A belt drive on the left side of a robot's wrist fork needs a lid that keeps spatter out and comes off for belt changes. Positions (x, z) in mm are from the wrist axis, on the fork's flat rim.

The rim is 8 mm wide. Its outline is arcs joined by straight tangents: radius 50.4 round the wrist axis; radius 16.4 round (−340, −16) and (−340, 64); a top arc of 398.4 round (−214, −318); a hollow lower arc of 801.6 round (−177, −834). The fork's sides have draft, and its full outline, at mid-width, is 1.6 mm larger all round.

M4 threads, 9 deep: (−352, 56), (−352, −8), (−282, −28), (−182, −28), (−82, −33.5), (−282, 76), (−182, 74.5), (−82, 59.5), (26.4, ±37.7).

Shafts and pulley hubs stand up to 9.5 mm beyond the rim. Outside, nothing may stand more than 25 mm beyond it, nor catch on clamps. Expect knocks against fixtures. One per robot, 1,500 a year.

A shallow, curved lid that gets knocked is cast more easily than it is folded, and 1,500 a year carries a gravity die. The alloy is A356, painted.

The lid is 15 mm high with a 4 mm top. That leaves 11 mm inside, 1.5 mm over the longest shaft. It is drawn 1.2 mm inside the fork's full outline, but the rim lies 1.6 mm inside that, so the lid overhangs the rim by 0.4 mm all round, and more if a casting is slightly off. The outer edge of its joint face therefore has a 1.5 mm chamfer, which starts 1.1 mm inside the rim and leads a clamp over the step. Moving the whole side in instead would make the screw heads stand out of the rounded edge, which they only just clear. Sides have 2° of draft and the outer edge is rounded by 6 mm, which lets it slide off a clamp.

The lid's rim is about 12 mm wide, of which the chamfer leaves 7 mm on the fork's rim. It holds the ten screws, gives a broad face for sealant, and feeds the thin top while the metal sets. The joint face is milled flat. Screw seats are sunk to 8.5 mm above it, so the 4 mm heads end 2.5 mm below the lid's top, and M4 × 16 screws reach 7.5 mm into the fork. The seats' centres lie 4.5 mm from the lid's side, so seats 12 mm across would break through it and leave notches at least 8 mm wide, in which a clamp can catch. They are cut 8 mm across instead, which leaves a gap of only 0.5 mm round the 7 mm heads. The wall outside them is then just 0.5 mm thick, and ends where they run out into the rounded edge. A knock can chip it, but the head behind it still fills the seat.

CAD program (CadQuery, mm):

```python
"""Left fork cover. Its joint face is on y = 0 and its outside toward +y; the wrist axis is at x = 1082, z = 0."""

import math
import cadquery as cq

FOREARM = 1082
CLEAR = {3: 3.4, 4: 4.5, 5: 5.5, 6: 6.6, 8: 9, 10: 11, 12: 13.5, 16: 18}
WRIST_AT = (FOREARM, 0)
FORK_SIDE = [(742, -16, 18), (905, -834, -800), (*WRIST_AT, 52), (868, -318, 400), (742, 64, 18)]
COVER_DEPTH = 15
WRIST_SCREWS = [(FOREARM + 92 / 2 * math.cos(math.radians(a)), 92 / 2 * math.sin(math.radians(a))) for a in (55, -55)]
FORK_COVER_SCREWS = [(730, 56), (730, -8), (800, -28), (900, -28), (1000, -33.5), (800, 76), (900, 74.5), (1000, 59.5), *WRIST_SCREWS]
FORK_COVER_SEAT = 8.5


def inset(outline, by):
    return [(u, v, r - by) for u, v, r in outline]


def arcs(outline):
    """Start, middle and end of the arc that each circle gives to an outline."""
    normals = [math.atan2(b[1] - a[1], b[0] - a[0]) - math.acos((a[2] - b[2]) / math.dist(a[:2], b[:2])) for a, b in zip(outline, outline[1:] + outline[:1])]
    out = []
    for (u, v, r), first, last in zip(outline, normals[-1:] + normals[:-1], normals):
        turn = (last - first) % math.tau if r > 0 else -((first - last) % math.tau)
        out.append([(u + r * math.cos(first + f * turn), v + r * math.sin(first + f * turn)) for f in (0, 0.5, 1)])
    return out


def rim(outline, level):
    bends = arcs(outline)
    path = cq.Workplane("XZ", origin=(0, level, 0)).moveTo(*bends[0][0]).threePointArc(*bends[0][1:])
    for first, middle, last in bends[1:]:
        path = path.lineTo(*first).threePointArc(middle, last)
    return path.close().val()


def mound(outline, start, end, edge, draft):
    """A drafted body: full size at start, smaller at end, where its edge is rounded."""
    lean = abs(end - start) * math.tan(math.radians(draft))
    solid = cq.Solid.makeLoft([rim(outline, start), rim(inset(outline, lean), end)], True)
    return cq.Workplane(obj=solid).faces(">Y").edges().fillet(edge)


# casting
cover = mound(inset(FORK_SIDE, 1.2), -1, COVER_DEPTH, 6, 2)
cover = cover.cut(mound(inset(FORK_SIDE, 13.5), -2, COVER_DEPTH - 4, 3, 3))

# joint face
cover = cover.cut(cq.Workplane("XZ").moveTo(927.5, 15).rect(425, 150).extrude(2))

# screws
seats = cq.Workplane("XZ", origin=(0, FORK_COVER_SEAT, 0)).pushPoints(FORK_COVER_SCREWS)
cover = cover.cut(seats.circle(CLEAR[4] / 2).extrude(9))
seats = cq.Workplane("XZ", origin=(0, FORK_COVER_SEAT, 0)).pushPoints(FORK_COVER_SCREWS)
cover = cover.cut(seats.circle(8 / 2).extrude(-(COVER_DEPTH - FORK_COVER_SEAT + 0.5)))

# leads a clamp over the step, since the lid overhangs the fork's rim by 0.4
joint_edges = cover.faces("<Y").val().outerWire().Edges()
result = cover.newObject(joint_edges).chamfer(1.5)
```
